The front ring of a toy drone's camera holds a clear window before the lens and finishes the barrel. Datum is the barrel's end face: outside diameter 11.8 mm, bore 9.8 mm and 2.35 mm deep, with a 6 mm lens whose face lies 1.3 mm inside. The window has a 5.6 mm plug that reaches 1.1 mm ahead of the datum, and a 7.2 mm flange that reaches 1 mm behind it. The camera leads in some nose-first crashes and drops from 1.5 m, and the window must not be scratched when the drone slides on its nose. 100,000 a year.

Protecting the window comes first. A raised bead at 5.4 mm radius stands 1.4 mm ahead of the barrel, 0.3 mm proud of the window, so a flat surface meets the bead before the window. Inside the bead the face is dished toward the 5.7 mm bore.

The ring is 12.8 mm across and overhangs the barrel by 0.5 mm, which hides the joint. Behind it a spigot of 9.7 mm, 1.4 mm long, centres it in the barrel with 0.05 mm of play a side. The spigot is 7.7 mm inside, so the window's flange fits within it and seats against the ring's back. The window therefore cannot fall out forward.

Moulded ABS glues well to barrel and window, and the face is only about 1 mm thick. The mould parts at the shoulder that seats on the barrel, with no slides. Two-part epoxy avoids fogging the window.

The part in CadQuery (millimetres):

```python
"""Lens bezel. A dished face inside a raised bead.

The origin lies on the camera's tilt axis and the front faces -y; the barrel's end face is at y = -8.9.
"""

import cadquery as cq

BARREL_D, BARREL_END, BEZEL_D, BEZEL_END, GLASS_D = 11.8, -8.9, 12.8, -10.3, 5.6
GLASS_SEAT = -8.9

outer, seat, spigot, bead = BEZEL_D / 2, GLASS_D / 2 + 0.05, BARREL_D / 2 - 1.05, BEZEL_D / 2 - 1
bezel = (
    cq.Workplane("XY")
    .polyline([
        (seat, GLASS_SEAT), (seat, BEZEL_END + 0.45),
        (bead - 0.35, BEZEL_END + 0.25), (bead - 0.2, BEZEL_END), (bead + 0.15, BEZEL_END), (bead + 0.3, BEZEL_END + 0.25),
        (outer - 0.25, BEZEL_END + 0.25), (outer, BEZEL_END + 0.55), (outer, BARREL_END),
        (spigot, BARREL_END), (spigot, BARREL_END + 1.1), (spigot - 0.3, BARREL_END + 1.4),
        (spigot - 0.95, BARREL_END + 1.4), (spigot - 1, GLASS_SEAT),
    ])
    .close()
    .revolve(360, (0, 0, 0), (0, 1, 0))
)

result = bezel
```
